Everything that sets the distance between wafer and needles in our prober stands on this base. A few hundredths of a millimetre spoil the contact, and the needles press with up to 100 N.

Datum is its upper face. Places are x/y in mm from the middle of the 750 × 554 rim that stands on it, with M6 screws at 0/±266 and ±364/±210. It also carries:
- the steel platen, 670 × 410 × 25 about 0/−20, tapped M8 below at x 0, ±250, y −170, 130
- three card-carrier posts, studs M10×18, at −77/−244, −335/257, 165/257
- the microscope post, stud M16×24, at 0/310, with 4 kg hung 365 mm forward
- the cable trolley's rail, M3 at y 200, x −342.5, −217.5, −92.5, −17.5, 107.5, 232.5
- a drag chain, M3 at −45/225 and 237
- three cable tie mounts, M3 at y 231, x −78, −155, −230
- two earth studs, M5, at −58/258 and 38/292.

Four 40 mm rubber mounts with M8 studs, at ±300/±210, meet it 30 mm down; the worktop lies 50 mm down. It is lifted by eye bolts. A box on the rim keeps wafer and needles dark, and the deck is its floor. 100 a year.

Needles, wafer and microscope must keep their places to hundredths, so one stiff piece has to join them. Grey iron, sand cast, gives deck, walls and ribs in one pour, and is stiffer than aluminium. The casting is stress relieved before it is machined.

The deck is 10 mm thick and 742 × 546 mm, 4 mm inside the rim all round. Below it an 8 mm wall reaches 38 mm down, which leaves 12 mm above the worktop. Ribs of 7 mm, at a pitch of 125 and 140 mm, stiffen the deck between.

Pads for the mounts and bosses for the platen's screws end 30 mm down. The M8 heads, 8 mm high, then finish level with the wall's edge.

The microscope post stands outside the rim, so a tongue 100 mm wide reaches back to y 345. The iron under the post is 38 mm deep, enough for the whole of its 24 mm stud, which has to hold 4 × 9.81 × 0.365 = 14 N m.

Walls have 1.5° of draft and 3 mm fillets, so that the pattern leaves the sand.

The two rear carrier posts stand over the wall. Holes right through would run on down it below their 27 mm bosses, and leave about 1 mm of its 8. So these two are blind: tapped for 20 mm, which takes the 18 mm studs, and drilled 24.5 mm deep.

The holes for the two front eye bolts come out under the deck, and open they would let light into the box. Once the base is in place and the eye bolts are out, an M8 × 10 set screw closes each, flush with the deck.

CAD program (CadQuery, mm):

```python
"""Base casting."""

import cadquery as cq


def grid(xs, ys):
    return [(x, y) for x in xs for y in ys]


def span(size, middle=0):
    return (middle - size / 2, middle + size / 2)


def row(count, pitch, middle=0):
    return [middle + (k - (count - 1) / 2) * pitch for k in range(count)]


CLEAR = {3: 3.4, 4: 4.5, 5: 5.5, 6: 6.6, 8: 9, 10: 11}
PITCH = {2: 0.4, 3: 0.5, 4: 0.7, 5: 0.8, 6: 1, 8: 1.25, 10: 1.5, 12: 1.75, 16: 2}
TAP_DRILL = {2: 1.6, 3: 2.5, 4: 3.3, 5: 4.2, 6: 5, 8: 6.8, 10: 8.5, 12: 10.2, 16: 14}
DRAFT, CAST_R = 1.5, 3  # of the sand castings: degrees, and their fillets
TUBE = 50
BAY_H = 580
BAY_Z = 160
FRAME_TOP = BAY_Z + BAY_H + TUBE
TOP_T = 15
TOP_Z = FRAME_TOP + TOP_T
MOUNT_XS = span(600)
MOUNT_YS = span(420)
MOUNT_D = 40
MOUNT_H = 20
BOX_W = 760
BOX_D = 560
HOOD_T = 3
END_T = 5
DECK_Z, DECK_T, BASE_H, BASE_WALL = TOP_Z + 50, 10, 38, 8
BASE_RIB, RIB_H, RIB_XS, RIB_YS, PAD_H = 7, 27, row(5, 125), row(4, 140), DECK_Z - TOP_Z - MOUNT_H
RIM_W = BOX_W - 2 * END_T
RIM_D = BOX_D - 2 * HOOD_T
BASE_W, BASE_D, DECK_SET = RIM_W - 36, RIM_D - 36, 4
RIM_SCREWS = grid([0], span(RIM_D - 22)) + grid(span(RIM_W - 22), span(420))
PROBE_X, PROBE_Y = 0, -55  # under the microscope
SCOPE_POST_Y = 310
SCOPE_POST_STUD = (16, 24)
FORCER = 150
Y_TRAVEL = (-85, 155)  # from under the microscope
BUMPER_W = 8
CUSHION_T = 2
PLATEN_D = Y_TRAVEL[1] - Y_TRAVEL[0] + FORCER + 2 * (BUMPER_W + CUSHION_T)
PLATEN_Y = PROBE_Y + sum(Y_TRAVEL) / 2
PLATEN_SCREWS = grid(row(3, 250), span(300, PLATEN_Y))
BASE_EYES = grid(span(380), [PLATEN_Y - PLATEN_D / 2 - 20])  # an M8 eye, 36 across, turns clear of the platen
CARRIER_POSTS = [(-77, -244), (-335, 257), (165, 257)]
POST_STUD = (10, 18)
RAIL_X = -55
RAIL_Y = 200
RAIL_SCREWS = [x for half in span(325) for x in row(3, 125, half)]
CHAIN_PITCH = 20
CHAIN_HOLES = grid([-CHAIN_PITCH / 2], span(12))
X_CHAIN_AT = (-35, 231)
DECK_TIES, EARTH_STUDS = grid((-78, -155, -230), [X_CHAIN_AT[1]]), [(-58, 258), (38, 292)]
DECK_THREADS = {
    6: RIM_SCREWS,
    5: EARTH_STUDS,
    3: grid([RAIL_X + x for x in RAIL_SCREWS], [RAIL_Y])
    + DECK_TIES
    + [(X_CHAIN_AT[0] + x, X_CHAIN_AT[1] + y) for x, y in CHAIN_HOLES],
}


def drafted(sketch, z, height):
    """A sketch at height z, drawn up or down with the castings' draft."""
    return cq.Workplane("XY", origin=(0, 0, z)).placeSketch(sketch).extrude(height, taper=DRAFT)


def holes(body, d, points, depth):
    return body.cut(cq.Workplane("XY").pushPoints(points).circle(d / 2).extrude(-depth))


def tapped(body, d, points, depth):
    """Threads from above; the tap drill goes three pitches deeper. Most come out under the deck."""
    body = holes(body, d, points, depth)
    return holes(body, TAP_DRILL[d], points, depth + 3 * PITCH[d])


def base_as_cast():
    """Ribbed grey iron deck, parted at its top, with a tongue for the microscope's post."""
    pads = [(grid(MOUNT_XS, MOUNT_YS), MOUNT_D + 2), (PLATEN_SCREWS, 20)]
    deck = (
        cq.Sketch()
        .rect(RIM_W - 2 * DECK_SET, RIM_D - 2 * DECK_SET)
        .push([(PROBE_X, SCOPE_POST_Y - 15)])
        .rect(100, 100)
        .reset()
        .clean()
        .vertices()
        .fillet(6)
    )
    wall = (
        cq.Sketch()
        .rect(BASE_W, BASE_D)
        .push([(PROBE_X, SCOPE_POST_Y - 20)])
        .rect(44, 76)
        .reset()
        .clean()
        .vertices()
        .fillet(12)
    )
    body = drafted(deck, 0, -DECK_T).union(drafted(wall, -DECK_T, DECK_T - BASE_H))
    underside = body.faces("|Z").faces(">Z[1]").val()
    body = body.newObject(underside.innerWires()[0].Edges()).fillet(CAST_R)

    hollow = cq.Sketch().rect(BASE_W - 2 * BASE_WALL, BASE_D - 2 * BASE_WALL).vertices().fillet(6)
    body = body.cut(drafted(hollow, -BASE_H, BASE_H - RIB_H).faces(">Z").edges().fillet(CAST_R))

    cells = (
        cq.Sketch()
        .rect(BASE_W - 2 * BASE_WALL - 2, BASE_D - 2 * BASE_WALL - 2)
        .push(grid(RIB_XS, [0]))
        .rect(BASE_RIB, BASE_D, mode="s")
        .push(grid([0], RIB_YS))
        .rect(BASE_W, BASE_RIB, mode="s")
    )
    for points, d in (*pads, (CARRIER_POSTS, 28)):
        cells = cells.push(points).circle(d / 2 + 2, mode="s")
    cells = cells.reset().clean().vertices().fillet(5)
    body = body.cut(
        drafted(cells, -RIB_H - CAST_R, RIB_H + CAST_R - DECK_T).faces(">Z").edges().fillet(CAST_R)
    )

    tongue = (
        cq.Sketch()
        .push([(PROBE_X, SCOPE_POST_Y - 34)])
        .rect(27, 33)
        .reset()
        .vertices()
        .fillet(6)
    )
    body = body.cut(drafted(tongue, -BASE_H, BASE_H - DECK_T).faces(">Z").edges().fillet(CAST_R))

    posts = cq.Sketch().push(CARRIER_POSTS[1:]).circle(13)
    body = body.union(drafted(posts, -DECK_T, DECK_T - RIB_H))
    for points, d in pads:
        body = body.union(drafted(cq.Sketch().push(points).circle(d / 2), -RIB_H, RIB_H - PAD_H))
    return body


base = base_as_cast()
base = holes(base, CLEAR[8], PLATEN_SCREWS, PAD_H)
base = holes(base, 8, grid(MOUNT_XS, MOUNT_YS), PAD_H)  # from above the rear two take eye bolts
base = tapped(base, 8, BASE_EYES, DECK_T + CAST_R)  # for the front two eye bolts, then set screws
base = holes(base, POST_STUD[0], CARRIER_POSTS[:1], BASE_H)
base = tapped(base, POST_STUD[0], CARRIER_POSTS[1:], POST_STUD[1] + 2)  # blind, over the wall
base = holes(base, SCOPE_POST_STUD[0], [(PROBE_X, SCOPE_POST_Y)], BASE_H)
for d, points in DECK_THREADS.items():
    base = tapped(base, d, points, DECK_T + CAST_R)

result = base
```
